- Links a mower's front roller to the chassis and lets it trail and swivel freely.
- Datum: the swivel axis where it meets the lawn; x forward, y left, z up, in mm.
- Chassis: two plain bushes for an 8 mm stem, from z 98 to 120. The stem also slides down by 6.
- On the stem: a thrust washer under the lower bush, on a 2.5 mm pin at z 95.15; a cap on a 2.5 mm pin at z 129; a magnet standing on the stem's end at z 132.5.
- Roller: a barrel of radius 37 in the middle, narrowing to 35.4 at 13 from the middle and 31 at 26, 56 long, bore 8.3, centre at (−26, 0, 37), axis across. A washer and a 2.5 mm pin at y 28 hold one side, a push-on axle cap the other.
- Below z 97 everything must turn within 70 of the axis.
- Load: 60 N backward at the roller's axle with 50 N upward.
- Wet grass, fertiliser. Needed: 40,000 a year.

Stem and axle are both 8 mm round, so one rod can be both. I bend it from stainless 304 bar; a fork would need welding or a casting.

Three right-angle bends do it. The stem comes down to z 76, an arm runs outward and back over the roller, a leg drops at y 47, and the axle returns across to y −29.5. The arm passes about 4 mm clear of the barrel, and the leg stands 15 mm outside its end. The furthest point of the rod is 58 mm from the swivel axis.

All bends have the same 10 mm radius on the centre line, so one tool makes them.

The weakest place is the thrust pin's hole. There the bending moment is 60 x 58 + 50 x 26 = 4,780 Nmm on about 36 mm³ of section modulus, or some 130 MPa, which is below this steel's yield. The ends are chamfered 0.5 mm, so they enter the bushes and the axle cap.

CAD program (CadQuery, mm):

```python
"""Caster rod."""

import cadquery as cq

TRAIL = 26
ROLLER_R = 37
ROD_D, ROD_BEND, ROD_ARM_Z, ROD_LEG_Y, ROD_END_Y, ROD_TOP = 8, 10, 76, 47, -29.5, 132.5
PIN_D, THRUST_PIN_Z, CAP_PIN_Z, AXLE_PIN_Y = 2.5, 95.15, 129, 28.05


def rod_corners():
    return [(0, 0, ROD_TOP), (0, 0, ROD_ARM_Z), (-TRAIL, ROD_LEG_Y, ROD_ARM_Z), (-TRAIL, ROD_LEG_Y, ROLLER_R), (-TRAIL, ROD_END_Y, ROLLER_R)]


path = cq.Wire.makePolygon([cq.Vector(*p) for p in rod_corners()]).fillet(ROD_BEND)

rod = (
    cq.Workplane("XY", origin=(0, 0, ROD_TOP))
    .circle(ROD_D / 2)
    .sweep(path)
    .faces("%PLANE")
    .edges()
    .chamfer(0.5)
)

arm_plane = cq.Plane(origin=(0, 0, 0), xDir=(0, 0, 1), normal=(-TRAIL, ROD_LEG_Y, 0))
top_pins = (
    cq.Workplane(arm_plane)
    .pushPoints([(z, 0) for z in (THRUST_PIN_Z, CAP_PIN_Z)])
    .circle(PIN_D / 2)
    .extrude(6, both=True)
)
axle_pin = (
    cq.Workplane("XY", origin=(-TRAIL, AXLE_PIN_Y, ROLLER_R))
    .circle(PIN_D / 2)
    .extrude(6, both=True)
)

result = rod.cut(top_pins).cut(axle_pin)
```
